Survey payloads slide under a drone and lock there without tools. This is the payload's half of the slide. Datum: on the aircraft-side clamp's top face, midway across it and 25 mm from the end where the shoe enters; y is the direction of insertion, z up.

- Clamp slot: 38.2 mm wide from z -3.8 to -10, then narrowing at 45 degrees to 30.2 at z -14, open below.
- End stop: a pin whose near side is at y 25.
- Key pin: 3 mm, at x 12, y -20, reaching down to z -8. A shoe put in backwards must not pass it.
- A lever presses on the right flank at y 0, z -7. Opposite, a 3 mm sprung pin enters 2.5 mm past the flank.
- The payload's plate is screwed on at z -27 with two M3 screws at y ±17; they reach in 5 mm.
- 6 kg in a 3 g landing: 177 N. Gloved hands, light weight.
- 2,000 a year.

Payloads are swapped often, so the sliding faces should be metal. The shoe is milled from 6061-T6 bar, 50 mm long.

Its head is 38 mm wide with 45 degree undersides, which leaves 0.1 mm a side in the slot. The 177 N spread over both slopes is only about 125 N on each, so size comes from the slot and not from stress. The leading end narrows by 3 mm a side over 8 mm and has a 1.5 mm bevel on top, so it finds the slot by feel.

A groove 4 mm wide and 4.5 deep, open at the front, lets the key pin through. Turned round, the shoe has solid metal there. A 3.4 mm hole in the left flank takes the safety pin.

Below the head a 30 mm wide stem reaches down to the plate. A 16 x 42 mm pocket from above lightens it and leaves a 6 mm floor for the two M3 threads.

The model, in CadQuery:

```python
"""Release shoe."""

from math import hypot
import cadquery as cq

RELEASE_L = 50
SHOE_H = 27
DOVETAIL = [(19, -4), (19, -10), (15, -14)]  # half of the slide, from the top of the clamp
SHOE_NOSE, SHOE_BEVEL, SHOE_GROOVE = (3, 8), 1.5, (4, 4.5)  # lead-ins, and the groove for the key pin
RELEASE_PIN = (3, 8)
RELEASE_PINS = [(12, -20), (0, (RELEASE_L + RELEASE_PIN[0]) / 2)]  # a key that refuses a reversed shoe, and the end stop
CATCH_D = 3
CATCH_IN = 2.5
SHOE_HOLES = [(0, -17), (0, 17)]


def level(z):
    return cq.Workplane("XY", origin=(0, 0, z))


def block(x0, x1, y0, y1, z0, z1, radius):
    """A block from z0 to z1 with round upright edges."""
    return (
        level(z0)
        .center((x0 + x1) / 2, (y0 + y1) / 2)
        .rect(x1 - x0, y1 - y0)
        .extrude(z1 - z0)
        .edges("|Z")
        .fillet(radius)
    )


def inset(points, by):
    """A convex outline with each side moved in by its own distance."""
    sides = []
    for (x0, y0), (x1, y1), d in zip(points, points[1:] + points[:1], by):
        nx, ny = (y0 - y1) / hypot(x1 - x0, y1 - y0), (x1 - x0) / hypot(x1 - x0, y1 - y0)
        sides.append((nx, ny, nx * x0 + ny * y0 + d))
    return [((c * e - b * f) / (a * e - b * d), (a * f - c * d) / (a * e - b * d)) for (a, b, c), (d, e, f) in zip(sides[-1:] + sides, sides)]


def both_sides(half):
    return half + [(-x, y) for x, y in half[::-1]]


def shoe_plan(narrower=0):
    half, end = DOVETAIL[0][0], RELEASE_L / 2
    return inset(both_sides([(half, -end), (half, end - SHOE_NOSE[1]), (half - SHOE_NOSE[0], end)]), [narrower, narrower, 0] * 2)


(half, top), (_, land), (stem, neck) = DOVETAIL
(x, y), (wide, deep) = RELEASE_PINS[0], SHOE_GROOVE

slide = (
    level(land)
    .polyline(shoe_plan())
    .close()
    .extrude(top - land)
    .faces(">Z")
    .edges(">Y")
    .chamfer(SHOE_BEVEL)
)
flanks = (
    level(land)
    .polyline(shoe_plan())
    .close()
    .workplane(offset=neck - land)
    .polyline(shoe_plan(half - stem))
    .close()
    .loft(ruled=True)
)
foot = level(-SHOE_H).polyline(shoe_plan(half - stem)).close().extrude(SHOE_H + neck)

pocket = block(-8, 8, -21, 21, top, 6 - SHOE_H, 4.5)
groove = block(x - wide / 2, x + wide / 2, y - wide / 2 - 0.5, RELEASE_L, top, top - deep, 1.9)
screws = level(-SHOE_H).pushPoints(SHOE_HOLES).circle(3 / 2).extrude(7)
catch = cq.Workplane("YZ", origin=(-half, 0, -7)).circle((CATCH_D + 0.4) / 2).extrude(CATCH_IN + 1)

result = slide.union(flanks).union(foot).cut(pocket).cut(groove).cut(screws).cut(catch)
```
